- Holds the mains inlet and the power supply on top of an instrument's frame, under a plastic cap, so that they can be wired as one unit.
- Datum: centre of the inlet in plan, on its panel plane; heights from the frame's top.
- Inlet: snaps into a 2 mm panel, opening 47.5 wide x 27.5 mm high, centre 20 mm up, facing the rear.
- Power supply: 159 x 97 x 30 mm, 480 g, centre 148 mm left and 78 mm forward. M3 threads underneath at 117 x 77 mm; screws may enter it by 2 mm at most.
- Protective earth: a common M4 point 17 mm right and 98 mm forward.
- Frame: 10 mm aluminium, which can be tapped or drilled.
- Cap: inside top at 38 mm.
- A circuit board begins 97 mm to the right.
- Load: the plug is pushed and pulled with 60 N.
- 15 to 35 °C, dry. 150 pieces a year.

The inlet settles the sheet: it snaps into 2 mm, so the whole tray is 2 mm DC01, laser-cut and folded once. The inlet's opening is milled after folding: its lower edge lies only 2.25 mm above the end of the bend, and if cut beforehand it would be pulled out of shape. Zinc plating keeps the surface conductive for the earth joint.

The floor is 295 x 143 mm and takes supply, earth stud and four M4 screws to the frame. The rear edge turns up to 37.3 mm, 0.7 mm below the cap. The plug's 60 N acts 18 mm above the floor; spread over 100 mm of the bend it gives 60 x 18 / (100 x 2² / 6) = 16 MPa, so no gussets are needed.

The supply is screwed from below with M3 x 4. The sheet takes 2 mm of that length and leaves the 2 mm that the supply allows. The heads need holes in the frame beneath them. The earth stud is a self-clinching M4, pressed from below into a plain 4 mm hole until it is flush; its ribbed head bites into the sheet, so it can't turn when its nut is tightened.

CAD program (FreeCAD, mm):

```python
"""Supply tray, drawn where it sits in the instrument: x and y count from the instrument's middle (y toward the rear), z from the bench.
The brief's datum lies at (-22, 268, 607)."""

import math

import FreeCAD as App
import Part
from FreeCAD import Vector


def row(pitch, count=2, middle=0):
    return [middle + pitch * (k - (count - 1) / 2) for k in range(count)]


HEIGHT = 648
FRAME_Z = 597
FRAME_T = 10
CAP_WALL = 3
FRAME_TOP = FRAME_Z + FRAME_T
BRACKET_T = 2
TRAY_X, TRAY_Y, TRAY_TOP = (-270, 25), (125, 268), FRAME_TOP + BRACKET_T
SUPPLY, INLET, EARTH = Vector(-170, 190, TRAY_TOP), Vector(-22, TRAY_Y[1], 627), Vector(-5, 170, FRAME_TOP)
CLEARANCE = {3: 3.4, 4: 4.5}
SCREWS = {
    "Tray screw": (4, [(x, y) for x in (TRAY_X[0] + 8, TRAY_X[1] - 8) for y in (133, 250)]),
    "Supply screw": (3, [(x, y) for x in row(117, 2, SUPPLY.x) for y in row(77, 2, SUPPLY.y)]),
}


def holes(places, d):
    return [Part.makeCylinder(d / 2, BRACKET_T, Vector(x, y, FRAME_TOP)) for x, y in places]


def cleared(screw):
    d, places = SCREWS[screw]
    return holes(places, CLEARANCE[d])


def folded(inside, thickness, width):
    """Sheet bent along a line of corners, the metal on its right."""
    start, corner, end = inside
    x = start.x
    r_in, r_out = thickness, 2 * thickness
    cy, cz = corner.y - r_in, corner.z + r_in
    s = math.sqrt(0.5)

    a = Vector(x, cy, corner.z)
    b = Vector(x, corner.y, cz)
    c = Vector(x, end.y, end.z)
    d = Vector(x, end.y + thickness, end.z)
    e = Vector(x, corner.y + thickness, cz)
    f = Vector(x, cy, corner.z - thickness)
    g = Vector(x, start.y, start.z - thickness)
    edges = [
        Part.LineSegment(start, a).toShape(),
        Part.Arc(a, Vector(x, cy + r_in * s, cz - r_in * s), b).toShape(),
        Part.LineSegment(b, c).toShape(),
        Part.LineSegment(c, d).toShape(),
        Part.LineSegment(d, e).toShape(),
        Part.Arc(e, Vector(x, cy + r_out * s, cz - r_out * s), f).toShape(),
        Part.LineSegment(f, g).toShape(),
        Part.LineSegment(g, start).toShape(),
    ]
    return Part.Face(Part.Wire(edges)).extrude(Vector(width, 0, 0))


y = TRAY_Y[1] - BRACKET_T
tray = folded(
    [Vector(TRAY_X[0], TRAY_Y[0], TRAY_TOP), Vector(TRAY_X[0], y, TRAY_TOP), Vector(TRAY_X[0], y, HEIGHT - CAP_WALL - 0.7)],
    BRACKET_T,
    TRAY_X[1] - TRAY_X[0],
)

# IEC C14 inlet with fuse and switch
inlet = Part.makeBox(47.5, BRACKET_T, 27.5, INLET - Vector(47.5 / 2, BRACKET_T, 27.5 / 2))
inlet = inlet.makeFillet(2, [e for e in inlet.Edges if e.BoundBox.YLength > BRACKET_T / 2])
tray = tray.cut(inlet)

for hole in cleared("Tray screw") + cleared("Supply screw") + holes([(EARTH.x, EARTH.y)], 4):
    tray = tray.cut(hole)

result = tray
Part.show(result)
```
